Six of these per vehicle, 600 a year, hold two foam-filled floats to the outside of an underwater frame. Each starts at a float's flat back, 3 mm of HDPE with an 8.2 mm hole and, in places, foam right behind it, crosses a 3 mm gap, and passes through a 2 mm steel plate in a 17.4 mm hole or slot to a 17 x 28 x 2 mm rubber washer and an M14 plastic nut 12.8 mm high. Three studs share a float's lift of about 19 N, which acts some 45 mm outboard of the plate; as the float warms in the sun it must be able to slide along the slots, in salt water and without working loose.

The float's back is HDPE, and HDPE hardly takes glue but welds to itself. So the stud is HDPE too, turned from rod, with a 28 mm flange to spin-weld against the back. The flange is 3 mm thick and fills the gap. An 8 mm pilot centres it and ends flush with the wall's inside, clear of the foam.

Sliding decides the middle. A 17 mm collar stands 3.7 mm above the flange, through the 2 mm plate. The nut stops on the collar and not on the plate, which leaves 1.7 mm for the 2 mm washer. The rubber is squeezed by 0.3 mm however hard the nut is turned, and the plate can still move.

The M14 thread ends in a relief of 11.4 mm. A third of the lift's moment, 19 x 45 / 3 = 285 N mm, bends it with only 2 MPa. Beyond the relief the nut still grips 9.8 mm of thread.

The model, in CadQuery:

```python
"""Float stud. Spin-welded to the float's back by its flange, about its pilot. The plate bears on the collar, and the nut stops on it and squeezes only a rubber washer.
Z = 0 is the flange's face against the plate, 3 mm from the float's back; the thread points up, away from the float."""

import cadquery as cq

FLOAT_WALL = 3
STUD_D = 14
STUD_L = 25
STUD_FLANGE_D = 28
STUD_FLANGE = 3
STUD_CHAMFER, RELIEF_D, RELIEF_W = 1.3, 11.4, 3  # M14 and its relief
STUD_PILOT_D = 8
STUD_COLLAR_D = 17
STUD_COLLAR = 3.7

stud = (
    cq.Workplane("XY")
    .circle(STUD_D / 2)
    .extrude(STUD_L)
    .faces(">Z")
    .edges()
    .chamfer(STUD_CHAMFER)
)
collar = cq.Workplane("XY").circle(STUD_COLLAR_D / 2).extrude(STUD_COLLAR)
flange = cq.Workplane("XY").circle(STUD_FLANGE_D / 2).extrude(-STUD_FLANGE)
pilot = cq.Workplane("XY").circle(STUD_PILOT_D / 2).extrude(-(STUD_FLANGE + FLOAT_WALL))
relief = (
    cq.Workplane("XY")
    .workplane(offset=STUD_COLLAR)
    .circle(STUD_D / 2)
    .circle(RELIEF_D / 2)
    .extrude(RELIEF_W)
)

result = stud.union(collar).union(flange).union(pilot).cut(relief)
```
